This hatch closes the battery bay under a robotic mower and carries the pack. The owner opens it to change the battery.

Datum: middle of the bay, on the tub's flat underside.
- Bay mouth 77 x 60 mm; its roof lies 42 mm up.
- Screw bosses for 3.9 mm screws at (±48, ±23.5).
- Lithium pack 70 x 56 x 38 mm, 0.35 kg, with its long edges rounded to 7 mm. Its top must stay 2.8 mm below the roof, against a foam pad.
- A pull ribbon 12 mm wide lies folded under the pack's middle.
- A foam frame, 111 x 74 mm outside and 3 mm thick, with 7.2 mm holes at the screws, seals the joint and must be squeezed to 2 mm, no further.
- Nothing may hang more than 12 mm below the tub.
- A dropped parcel makes the pack push with 172 N.
- Hose water, wet grass, and cells close by: flame-retardant.

Quantity: 30,000 a year.

The pack's 172 N and an even squeeze on the gasket both ask for stiffness. I use flame-retardant PA6-GF30, moulded as a plate 3 mm thick and 112 x 75 mm. Between screws 96 mm apart the push, spread over the pack's 70 mm, bends it with 86 × (48 − 17.5) = 2,620 N·mm. In the middle the bare plate carries that at 2,620 / 112 = 23 MPa, well within the material's strength; ribs stiffen the rest.

The ribs also place the pack. They rise 3.2 mm under its flat, which sets the 2.8 mm below the roof, and climb at 45° under its rounded edges, so it can't slide. Short walls leave it about 0.2 mm at each end. The middle 16 mm is free of cross ribs for the ribbon.

A 7 mm collar round each screw stands 2 mm high and meets the tub, so the gasket stops at 2 mm however hard the owner turns the screws. Everything faces one way, which suits a plain two-plate mould.

CAD program (CadQuery, mm):

```python
"""Battery hatch, drawn where it sits in the mower: the brief's datum is at (0, -53.5, 48), with z up."""

import math
import cadquery as cq

WALL = 3  # thickness of the plate
DRAFT = 1  # degrees
BIG_CLEAR = 4.5
FLOOR_Z = 48
HATCH_BAY = (38, -83, -24, 90)  # half width, front, back, roof of the battery bay
HATCH_SCREWS = [(48, -77), (48, -30)]
GASKET_FITTED = 2
CUSHION_FITTED = 2.8
BATTERY, BATTERY_CORNER = (70, 56, 38), 7  # five 18650 cells, three and two


def both(points):
    """Each point and its mirror image across the middle."""
    return [(s * x, y) for x, y in points for s in (1, -1)]


HATCH_Z = FLOOR_Z - GASKET_FITTED
BATTERY_Y, BATTERY_Z = (HATCH_BAY[1] + HATCH_BAY[2]) / 2, HATCH_BAY[3] - CUSHION_FITTED - BATTERY[2]


def make_hatch():
    """Battery hatch; its ribs stiffen it and cradle the pack, and four collars limit the gasket's squeeze."""
    half, front, back, _ = HATCH_BAY
    flat, rise = BATTERY[1] / 2 - BATTERY_CORNER * (2 - math.sqrt(2)) + 0.1, 3.2
    rib_height = BATTERY_Z + rise - HATCH_Z
    top = cq.Workplane("XY", origin=(0, BATTERY_Y, HATCH_Z))

    cradle = (
        cq.Workplane("YZ", origin=(0, BATTERY_Y, 0))
        .polyline([
            (flat, BATTERY_Z), (flat + rise, BATTERY_Z + rise), (flat + rise, BATTERY_Z + 9),
            (-flat - rise, BATTERY_Z + 9), (-flat - rise, BATTERY_Z + rise), (-flat, BATTERY_Z),
        ])
        .close()
        .extrude(half, both=True)
    )

    # the plate narrows downward from its top face
    plate_outline = cq.Sketch().rect(back - front + 16, 2 * (half + 18)).vertices().fillet(6)
    plate = (
        cq.Workplane("YX", origin=(0, BATTERY_Y, HATCH_Z))
        .placeSketch(plate_outline)
        .extrude(WALL, taper=DRAFT)
    )

    long_ribs = (
        top.pushPoints([(x, 0) for x in (-27, -9, 9, 27)])
        .rect(2, back - front - 1)
        .extrude(rib_height, taper=DRAFT)
    )
    rib_start, rib_end = 9, half - 1.5
    cross_ribs = (
        top.pushPoints(both([((rib_start + rib_end) / 2, y) for y in (-24, -12, 0, 12, 24)]))
        .rect(rib_end - rib_start, 2)
        .extrude(rib_height, taper=DRAFT)
    )  # the ribbon lies between them

    stop_start, stop_end = BATTERY[0] / 2 + 0.1, half - 0.6
    end_stops = (
        top.pushPoints(both([((stop_start + stop_end) / 2, 0)]))
        .rect(stop_end - stop_start, 40)
        .extrude(BATTERY_Z + 5 - HATCH_Z, taper=DRAFT)
    )

    collars = (
        cq.Workplane("XY", origin=(0, 0, HATCH_Z))
        .pushPoints(both(HATCH_SCREWS))
        .circle(3.5)
        .extrude(GASKET_FITTED)
    )

    return (
        plate.union(long_ribs)
        .union(cross_ribs)
        .cut(cradle)
        .union(end_stops)
        .union(collars)
        .copyWorkplane(cq.Workplane("XY", origin=(0, 0, FLOOR_Z)))
        .pushPoints(both(HATCH_SCREWS))
        .hole(BIG_CLEAR)
    )


result = make_hatch()
```
